This part closes the drive end of a clean-room slide's hollow aluminium body. Heights count from the table on which the slide stands, widths from the centre plane. The body's end is about 100 mm wide up to 23 mm, then 107 mm wide up to 62 mm, with upper corners of 4.5 mm radius. It has M4 threads, 15 mm deep, at ±42.5 mm, 20 mm high, and at ±49 mm, 57.5 mm high. A soft foam seal in the floor, 3 mm high and 74.6 mm wide, stands 1.3 mm out of the body's end and must be backed up there. The outside is wiped with solvent, and screw heads should not stand out. There is no load beyond handling. Build rate: 400 a year.

Handling is the only load, so the screws set the thickness. M4 cap heads are 4 mm high; bores 4.2 mm deep sink them, and a 9 mm plate leaves 4.8 mm to clamp. A 16 mm screw then reaches 11.2 mm into the body's 15 mm threads.

The outline follows the body, with its step at 23 mm, and its lower corners slope in by 2 mm. The upper screw bores share their centre with the 4.5 mm corner radius, which keeps an even 0.8 mm wall between the 7.4 mm bore and the rounded corner. That is thin, but it carries nothing.

On the inner face a rebate, 1.3 mm deep and 3 mm high, takes the foam's edge and backs it up.

At this volume I mill it from 6061 plate, outer side first, and anodise it for wiping.

CAD program (FreeCAD, mm):

```python
"""End cover."""

import math

import FreeCAD as App
import Part
from FreeCAD import Vector

CLEAR = {3: 3.4, 4: 4.5, 5: 5.5}  # ISO 273 medium
END_T = 9
BODY_H, BODY_Y, BODY_R = 62, 53.5, 4.5
WALL_Y = 50
BASE_PORT = (42.5, 20)
SKIRT_H = 23
COVER_PORT = (BODY_Y - BODY_R, BODY_H - BODY_R)
END_TOE = (2, 5)
END_STEP_R = 2  # cutter radius in the inner corner under the step
END_SCREWS = [(s * y, h) for y, h in (BASE_PORT, COVER_PORT) for s in (-1, 1)]
END_BORE_D = 7.4
END_BORE_DEPTH = 4.2
DRIVE_X = 62
HOUSING_Y = 35
PLATE_T = 12
BELT_COVER_L = 40
PLATE_X = DRIVE_X - PLATE_T
BELT_COVER_X = PLATE_X - BELT_COVER_L
GASKET_T = 3
GASKET_ROOM = 2.3
REBATE_X0 = BELT_COVER_X - GASKET_ROOM
REBATE_Y = HOUSING_Y + GASKET_ROOM
END_REBATE_R = 1.6


def both_sides(half):
    """A closed outline from its half on the +u side."""
    return half + [(-c[0], *c[1:]) for c in reversed(half)]


END_OUTLINE = both_sides([(WALL_Y - END_TOE[0], 0), (WALL_Y, END_TOE[1]), (WALL_Y, SKIRT_H, END_STEP_R), (BODY_Y, SKIRT_H), (BODY_Y, BODY_H, BODY_R)])
END_REBATE = both_sides([(REBATE_Y, -GASKET_T), (REBATE_Y, GASKET_T, END_REBATE_R)])

X = Vector(1, 0, 0)


def outline(corners, x=0):
    """A face from a list of corners, rounded where a (square) corner gives a radius."""
    points = [Vector(x, c[0], c[1]) for c in corners]
    bends = []
    for i, corner in enumerate(corners):
        p = points[i]
        radius = corner[2] if len(corner) == 3 else 0
        back = (points[i - 1] - p).normalize()
        ahead = (points[(i + 1) % len(points)] - p).normalize()
        middle = p + (back + ahead) * (radius * (1 - math.sqrt(0.5)))
        bends.append((p + back * radius, middle, p + ahead * radius, radius))
    edges = []
    for i, (start, middle, end, radius) in enumerate(bends):
        edges.append(Part.LineSegment(bends[i - 1][2], start).toShape())
        if radius:
            edges.append(Part.Arc(start, middle, end).toShape())
    return Part.Face(Part.Wire(edges))


def bore(y, h, d, depth):
    return Part.makeCylinder(d / 2, depth, Vector(0, y, h), X)


cover = outline(END_OUTLINE).extrude(X * END_T)
cover = cover.cut(outline(END_REBATE, REBATE_X0).extrude(X * END_T))  # for the foam seal's edge
for y, h in END_SCREWS:
    cover = cover.cut(bore(y, h, CLEAR[4], END_T))
    cover = cover.cut(bore(y, h, END_BORE_D, END_BORE_DEPTH))

result = cover.removeSplitter()
Part.show(result)
```
